Each main pin of a log grapple ends in a stud, 20.5 mm long, behind a shoulder of 39.85 or 44.85 mm: first a 3 mm relief groove, then 17.5 mm of M30 × 1.5 thread. We want the nut for it, 3,600 a year.

The nut seats on the shoulder, which stands 0.5 mm proud of the plate. A dowel that stops the pin turning lies in a notch in that plate. The notch reaches out to 28 mm from the pin's axis, and the nut has to cover it so that the dowel stays in. The pin carries its load crosswise, so the nut sees only side thrust. Logs knock against it, it lives in rain and mud, and it must not work loose. It has to come off with a common hand tool after years outside.

To cover a notch that ends at 28 mm, the nut is 56 across. A hexagon of that reach would stand out as corners for logs to catch, so it is round: a 9 mm rim, then a cone down to 38 at the top, 20 mm up. Logs slide off it, and the pin's thread is engaged over nearly its whole 17.5 mm.

Two 5 mm holes in the rim take a hook spanner. A third hole, 5.5 mm above the seat, goes through to the thread for an M5 set screw. Its brass tip grips the pin without marring the thread, so the nut can't work loose and still comes off.

Side thrust alone asks little of the steel. C45 turns cleanly and stands the knocks. The nut is turned and threaded from bar, cross-drilled and zinc plated against rust.

CAD program (FreeCAD, mm):

```python
"""Pin nut."""

from math import cos, radians, sin

import FreeCAD as App
import Part
from FreeCAD import Vector


def polar(r, angle):
    return r * cos(radians(angle)), r * sin(radians(angle))


PIN_THREAD = 30
NUT_D, NUT_H, NUT_RIM, NUT_TOP_D = 56, 20, 9, 38
LOCK_D = 5
LOCK_Z = 5.5
HOOK_D, HOOK_DEPTH, HOOK_ANGLES = 5, 5, (235, 305)  # holes for a DIN 1810 B hook spanner


def section(points):
    """The half section of a turned piece, from (diameter, z) points."""
    corners = [Vector(d / 2, 0, z) for d, z in points]
    return Part.Face(Part.makePolygon(corners + corners[:1]))


def radial(angle, r, z, d, length):
    """A cylinder that points outwards at that angle and height, with its middle at radius r."""
    return Part.makeCylinder(d / 2, length, Vector(*polar(r - length / 2, angle), z),
                             Vector(*polar(1, angle), 0))


NUT_MOUTH = 0.6

nut = section([(PIN_THREAD, 0), (NUT_D - 1, 0), (NUT_D, 0.5), (NUT_D, NUT_RIM), (NUT_TOP_D, NUT_H),
               (PIN_THREAD + 2 * NUT_MOUTH, NUT_H), (PIN_THREAD, NUT_H - NUT_MOUTH)]).revolve(
                   Vector(0, 0, 0), Vector(0, 0, 1), 360)
nut = nut.cut(radial(270, NUT_D / 2, LOCK_Z, LOCK_D, NUT_D / 2 + 4))
for angle in HOOK_ANGLES:
    nut = nut.cut(radial(angle, NUT_D / 2, NUT_RIM / 2, HOOK_D, 2 * HOOK_DEPTH))

result = nut
Part.show(result)
```
